An underwater robot has two upright side plates, 300 mm apart inside. Near the stern a cross wall ties them together and carries a vertical thruster. Heights are from the plates' lower edge, widths from the centreline.

- Each side plate has two 6.6 mm holes for M6 screws, at heights 45 and 110, on one vertical line.
- The thruster's foot lies on the aft face: 108 wide, 25 high, centred at height 114, with two M6 through bolts at ±44. Their nuts go on the fore face.
- The thruster pushes up or down with up to 70 N, 71 mm behind the aft face.
- The frame is flooded and moves ahead at 0.5 m/s, so water should pass through the wall.
- The wall stays clear of the floor at height 0.
- Fresh and sea water; low weight under water matters.
- Two a year.

The wall is routed from 12 mm polypropylene, which floats and doesn't corrode. It is 300 wide and runs from height 20 to 148.

The side screws go into M6 threads in its edges, 20 deep. With drill points these holes reach 24.5 mm, so 28 mm of solid edge stays beside the windows.

Three windows let water through. The middle one ends at height 80, which leaves a solid panel behind the thruster's foot. That panel joins the edges through bars 18 high, above and below the side windows.

The thruster's moment is 70 x 0.071 = 5 N m, half to each side. The bars' centres are 110 apart, so each takes 23 N. Over half of its 56 mm span that is 0.64 N m, or 1.5 MPa in an 18 x 12 section. The thrust itself puts another 17.5 N on each bar, up or down: 0.49 N m, or 0.8 MPa more, so 2.3 MPa in all. The lower bars reach the panel through legs 14 wide between the windows. At the top of a leg, 51 mm above the bar's centre, the 23 N make 1.2 N m, or 3.5 MPa in a 14 x 12 section. Polypropylene carries that easily.

The part in CadQuery (millimetres):

```python
"""Stern bulkhead, drawn lying flat: x runs across from the centreline, y is the height, and z runs aft from the fore face."""

import cadquery as cq

PITCH = {3: 0.5, 4: 0.7, 5: 0.8, 6: 1, 8: 1.25, 10: 1, 12: 1.5, 16: 1.5, 20: 1.5}  # M10 to M20 are fine threads
CLEAR = {3: 3.4, 4: 4.5, 5: 5.5, 6: 6.6, 8: 9}
SHEET, GAP = 12, 300
INNER = GAP / 2
TAIL_Z = 148
WALL_FOOT = 20
STERN_WALL_SCREWS = (45, 110)
STERN_WALL_WINDOWS = [(-122, -66, 38, 130, 12), (66, 122, 38, 130, 12), (-52, 52, 38, 80, 12)]
FRAME_TAP = 20
PEG_AT = 184
BAND_BOLTS = 88
STERN_LIFT_Z = 298
SIDES = (-1, 1)  # port and starboard


def window(x0, x1, y0, y1, corner):
    return (
        cq.Workplane("XY")
        .box(x1 - x0, y1 - y0, SHEET, centered=(True, True, False))
        .edges("|Z")
        .fillet(corner)
        .translate(((x0 + x1) / 2, (y0 + y1) / 2, 0))
    )


def tap(d, depth):
    """Blind holes, with the point of a 118 degree drill."""
    drill = d - PITCH[d]
    bottom = depth + 3 * PITCH[d]
    return (
        cq.Workplane("XY")
        .polyline([
            (1, 0),
            (1, d / 2),
            (-depth, d / 2),
            (-depth, drill / 2),
            (-bottom, drill / 2),
            (-bottom - 0.3 * drill, 0),
        ])
        .close()
        .revolve(360, (0, 0, 0), (1, 0, 0))
    )


def make_stern_bulkhead():
    wall = window(-INNER, INNER, WALL_FOOT, TAIL_Z, 2)
    for size in STERN_WALL_WINDOWS:
        wall = wall.cut(window(*size))
    wall = (
        wall.faces(">Z")
        .workplane(origin=(0, 0, 0))
        .pushPoints([(s * BAND_BOLTS / 2, STERN_LIFT_Z - PEG_AT) for s in SIDES])
        .hole(CLEAR[6])
    )
    for z in STERN_WALL_SCREWS:
        screw = tap(6, FRAME_TAP).translate((INNER, z, SHEET / 2))
        wall = wall.cut(screw).cut(screw.mirror("YZ"))
    return wall


result = make_stern_bulkhead()
```
